Inside a 380 V drive, a power board stands 19 mm off an earthed aluminium chassis. A fuse, a supply and a relay at up to 720 V sit on it; this part adds insulation on the chassis below them. Coordinates are depth y and height z, from the drive's lower front corner.

Cover as much as the chassis allows of:
- fuse clips at y = 29.5, z = 163 to 197;
- supply, y = 33 to 103, z = 169 to 209;
- relay, y = 105 to 135, z = 191 to 207.

Keep clear of:
- posts 8.2 mm across at (24, 153) and (29, 207.5);
- a raised pad, y = 39 to 105, up to z = 167.5;
- a 37.5 mm round opening at (148, 179).

It must not feed a fire or come loose in the fans' draught. 3,000 a year.

The chassis is flat here, so a flat sheet stuck to it is enough. Flame-retardant polycarbonate film, 0.5 mm thick, insulates well and is stiff enough to place by hand. It is cut on a steel-rule die.

The outline runs from y = 10 to 137 and up to z = 211. It drops to z = 159 in front of y = 37, to reach under the lowest fuse clip, and steps up to 169 over the raised pad. That leaves 1.5 to 2 mm to the posts, the pad and the round opening. The corners are rounded to 2 mm.

The upper post and the opening set the limits only close to them. Straight edges at z = 201 and y = 126 would clear both, but would leave uncovered the top 8 mm of the supply and the relay's top 6 mm and rear end. Behind the post and above the opening the chassis is flat and free up to z = 217, as far back as y = 145, where a lug for a case screw follows. So the top edge steps up from z = 201 to 211 at y = 35, and the rear edge slants from y = 126 at z = 185 to y = 137 at z = 198. This clears post and opening by 1.9 mm, and leaves bare only a 2 mm strip of the supply beside the post and the relay's lower rear corner. There the air gap of 19 mm, less the solder joints, has to insulate alone.

The model, in CadQuery:

```python
"""Insulating sheet. Covers the chassis under the auxiliary supply, its fuse and the relay.

Its x and y are the drive's depth y and height z; its face at z = 0 lies on the chassis.
"""

import cadquery as cq

FOIL_T = 0.5
# Slants past the round opening, and steps round the upper post
INSULATOR_SHEET = [(10, 159), (37, 159), (37, 169), (126, 169), (126, 185), (137, 198), (137, 211), (35, 211), (35, 201), (10, 201)]

result = (
    cq.Workplane("XY")
    .polyline(INSULATOR_SHEET)
    .close()
    .extrude(FOIL_T)
    .edges("|Z")
    .fillet(2)
)
```
